This piece helps to keep a small survey boat afloat when it is swamped. It fills a side float between two frames whose faces are 396 mm apart, and must displace at least 3.4 litres. Measure x from the boat's centreline and z from the float's inside floor. The float's inner wall runs from x = 185.8 at the floor to 178.7 at z = 81, where it ends; above that, another block's face stands at x = 170. The outer wall runs from 234.5 at the floor to 250 at z = 126. There the deck, lowered on later, takes over and leans back to 246 at z = 170. Handle plates hang down to z = 174. Toward the bow the floor rises by 7 mm, and its corners are rounded by up to 11 mm. In the last 40 mm before the forward frame the outer wall curves in, by 1.7 mm at the floor and 0.8 mm at z = 22. The port float is a mirror image. Bilge water and fuel traces occur. 400 are needed a year.

Buoyancy that a puncture can't take away means closed-cell foam, here polyethylene, sawn as a bevelled strip and cut to length. Every face is flat, so a saw makes all of it.

The section follows the float with 0.2 mm for glue: 53 mm wide at the bottom, 65 mm at a knee 78 mm above the floor, 73 mm at the top. At the forward end the outer wall curves in 0.6 mm past the block's lower edge, and the soft foam gives that much. Above the knee the outer face stands upright instead of following the hull outward. The deck leans back in there, and the upright face leaves it 2 mm as it comes down. The bottom stays 22 mm above the floor, clear of the rounded corners and of the rise toward the bow. The top, at 170 mm, stays 4 mm under the handle plates.

At 394 mm long it has 1 mm at each frame and displaces 9,600 mm² x 394 mm = 3.8 litres. Both ends are square, so the same block, turned end for end, fits the port float.

The part in CadQuery (millimetres):

```python
"""Side foam."""

import math
import cadquery as cq

SEAM = 174
HALF_BEAM = 253
HULL_WALL = 3
HULL_LEANS = dict(stern=6, side=7, flank=20, nose=34)  # below the water
TUNNEL_Z = 126
TUNNEL_X = (74, 176)
TUNNEL_LEAN = 5
BAR = (20, 12)  # height and thickness of the cross beams against which the frames stand
BEAM_Y = (30, 206, 590, 794)
FRAME_T = 6
FRAME_Y = (BEAM_Y[1] - BAR[1] / 2 - FRAME_T, BEAM_Y[2] + BAR[1] / 2)
SIDE_FOAM_Z = (70, 126, 218)


def tan(angle):
    return math.tan(math.radians(angle))


def cos(angle):
    return math.cos(math.radians(angle))


SIDE_FOAM_L = FRAME_Y[1] - FRAME_Y[0] - FRAME_T - 2


def side_foam_section():
    """x and z of the block that fills the starboard float, 0.2 off its walls; the float's inside floor is at z = 48."""
    low, knee, top = SIDE_FOAM_Z
    inner = lambda z: TUNNEL_X[1] + (TUNNEL_Z - z) * tan(TUNNEL_LEAN) + (HULL_WALL + 0.2) / cos(TUNNEL_LEAN)
    outer = lambda z: HALF_BEAM - (SEAM - z) * tan(HULL_LEANS["side"]) - (HULL_WALL + 0.2) / cos(HULL_LEANS["side"])
    return [(inner(low), low), (outer(low), low), (outer(knee), knee), (outer(knee), top), (inner(top), top)]


length = SIDE_FOAM_L

result = cq.Workplane("XZ").polyline(side_foam_section()).close().extrude(length / 2, both=True)
```
